Two limit switches must be held inside an actuator's aluminium tube, wired and tested before they go in. Datum: floor of the two slots that hold the carrier's rear end.

- Slots: 3 mm deep, 1.6 x 4.94 mm, 13.6 mm apart. An 8 mm wide block stands between them up to 16 mm.
- Tube groove: 1.8 mm deep, 21.6 mm wide at its floor, 18.8 mm at its mouth. The tube slides over the carrier from the front.
- A bush closes the groove at 238 mm.
- Switches: 6.4 mm thick, two 2.35 mm holes 9.5 mm apart, centred at 31.0 and 221.0 mm. They sit 4.0 and 3.7 mm to one side of the middle.
- A nut passes 7.85 mm above the carrier's face. Its finger passes 2 mm above it, from 6 to 10 mm on the other side of the middle.
- Two 1.5 mm wires run between the switches.
- It may warm by 40 K. 50,000 a year.

A moulding can hold switches and wires without a single screw. The strip is 1.5 mm thick and 21.2 mm wide, so the groove's lips hold it by 1.2 mm a side.

Two 5 mm prongs straddle the block and press into the slots with 0.06 mm of interference. They hold the strip until the tube is on. The front corners are cut back 3 mm and the tip is thinned, to lead it into the groove. It ends 1.1 mm short of the bush, because 237 mm of ABS grows about 0.8 mm over 40 K.

Each switch sits on two 2.3 mm pegs, whose tops are heat-staked into heads 0.4 mm high. That leaves about 1 mm under the nut, where screw heads would not fit. ABS softens gradually and forms such heads well.

Three pairs of ribs, 2.7 mm apart, grip the two wires, which together measure 3 mm, and keep them out of the nut's way.

The part in CadQuery (millimetres):

```python
"""Switch strip. It lies along x, with its pegs up.

x is 0 at the shoulder where the prongs begin, 16.4 in front of the slots' floor.
An _AT is a distance from the actuator's rear pin hole; the slots' floor lies at 28.5.
SWITCH_Y and FRONT_SWITCH_Y count toward -y, so the pegs stand at y = 4 and 3.7.
"""

import math
import cadquery as cq

STROKE = 200
OVERRUN = 4  # from each limit switch to its hard stop; unloaded, the rod coasts up to 2.4
DRAFT = 1
FINE_DRAFT = 0.5
MOULD_R = 0.5  # corners of the strip's outline
FLAT = 21  # from the rod to the flat side of gearbox and tube
SEAT_PLAY = 0.15  # a side, between the tube and what it slips on or into
SPIGOT_AT = 44.5
CAP_AT = 278
TUBE_FLAT_WALL = 2
INNER_FLAT = FLAT - TUBE_FLAT_WALL
CAP_SPIGOT_L = 10
GUIDE_FLANGE_T = 1.5
NUT_AT = SPIGOT_AT + OVERRUN
NUT_FLANGE_L = 12
CAM_LOW = 6
CAM_RAMP, CAM_ANGLE = 4.9, 30
STRIP_W, STRIP_T, STRIP_PLAY = 21.2, 1.5, 0.4  # the play is at the spigot
STRIP_GAP = 1.1  # at its nose, where it grows when warm
STRIP_AT = SPIGOT_AT + STRIP_PLAY
STRIP_L = CAP_AT - CAP_SPIGOT_L - GUIDE_FLANGE_T - STRIP_GAP - STRIP_AT
STRIP_FACE = INNER_FLAT - SEAT_PLAY - STRIP_T
STRIP_NOSE, STRIP_RAMP = 3, 0.6  # they lead it into the tube's groove
PRONG_AT = 28.5
PRONG_W = 5
PRONG_PITCH = 13.6
PEG_D, PEG_HEAD_D, PEG_HEAD_T = 2.3, 3.4, 0.4  # heat-staked over the switch
WIRE_CLIPS, WIRE_CLIP_SIZE, WIRE_CLIP_H = (70, 110, 150), (6, 1.2), 3  # the pairs' places are from the shoulder where the prongs begin
SWITCH_T = 6.4
SWITCH_PITCH = 9.5
LEVER_HINGE = (-8.6, 7.6)
LEVER_REACH = 16
LEVER_W = 3.6
LEVER_TIP_R = 1.6
LEVER_LIFT = 12.5
LEVER_TRIP = 7.5
SWITCH_Y = -4  # of the mounting holes: the finger's flat presses the lever's tip 0.5 past the switching point
FRONT_SWITCH_Y = SWITCH_Y + 0.3  # there the strip gives way in its groove, and the screw's drag lifts the finger
WIRE_D = 1.5


def tan(degrees):
    return math.tan(math.radians(degrees))


def polar(radius, degrees, centre=(0, 0)):
    return (centre[0] + radius * math.cos(math.radians(degrees)), centre[1] + radius * math.sin(math.radians(degrees)))


TIP_X, TIP_Y = polar(LEVER_REACH, LEVER_LIFT - LEVER_TRIP, LEVER_HINGE)
CAM_DRAFT = (STRIP_FACE - (SWITCH_T + LEVER_W) / 2) * tan(FINE_DRAFT)
TIP_AHEAD = (LEVER_TIP_R - CAM_DRAFT) / math.sin(math.radians(CAM_ANGLE)) - (CAM_LOW - SWITCH_Y - TIP_Y) / tan(CAM_ANGLE)
REAR_SWITCH_AT = NUT_AT + CAM_RAMP - TIP_AHEAD + TIP_X
FRONT_SWITCH_AT = NUT_AT + STROKE + NUT_FLANGE_L - CAM_RAMP + TIP_AHEAD - TIP_X
staked = True

neck = PEG_D / 2 - SWITCH_T * tan(FINE_DRAFT)

prong_end = PRONG_AT - STRIP_AT
prong_inner, prong_outer = (PRONG_PITCH - PRONG_W) / 2, (PRONG_PITCH + PRONG_W) / 2
half = [
    (STRIP_L, STRIP_W / 2 - STRIP_NOSE),
    (STRIP_L - STRIP_NOSE, STRIP_W / 2),
    (0, STRIP_W / 2),
    (0, prong_outer),
    (prong_end, prong_outer),
    (prong_end, prong_inner),
    (0, prong_inner),
]
corners = half + [(x, -y) for x, y in reversed(half)]
outline = cq.Sketch().polygon(corners + corners[:1]).vertices().fillet(MOULD_R)
strip = cq.Workplane("XY").placeSketch(outline).extrude(-STRIP_T, taper=FINE_DRAFT)

ramp = (
    cq.Workplane("XZ")
    .polyline([(STRIP_L - STRIP_NOSE, -STRIP_T), (STRIP_L, -STRIP_T), (STRIP_L, STRIP_RAMP - STRIP_T)])
    .close()
    .extrude(STRIP_W, both=True)
)
strip = strip.cut(ramp)

peg = cq.Solid.makeCone(PEG_D / 2, neck, SWITCH_T)
if staked:
    head = cq.Solid.makeCylinder(PEG_HEAD_D / 2, PEG_HEAD_T, cq.Vector(0, 0, SWITCH_T))
else:  # as moulded: the head's volume stands above the switch, and tapers as a lead-in
    head = cq.Solid.makeCone(neck, neck - 0.2, PEG_HEAD_T * (PEG_HEAD_D / 2 / (neck - 0.1)) ** 2, cq.Vector(0, 0, SWITCH_T))
peg = peg.fuse(head)
peg_places = [
    (station - STRIP_AT + side * SWITCH_PITCH / 2, -up)
    for station, up in ((REAR_SWITCH_AT, SWITCH_Y), (FRONT_SWITCH_AT, FRONT_SWITCH_Y))
    for side in (-1, 1)
]
strip = strip.union(cq.Workplane("XY").pushPoints(peg_places).eachpoint(lambda loc: peg.moved(loc)))

# the two wires are pressed in between these pairs of ribs
clip_pitch = 2 * WIRE_D + WIRE_CLIP_SIZE[1] - 0.3
clips = (
    cq.Workplane("XY")
    .pushPoints([(x, -SWITCH_Y + side * clip_pitch / 2) for x in WIRE_CLIPS for side in (-1, 1)])
    .slot2D(*WIRE_CLIP_SIZE)
    .extrude(WIRE_CLIP_H, taper=DRAFT)
)
strip = strip.union(clips)

result = strip
```
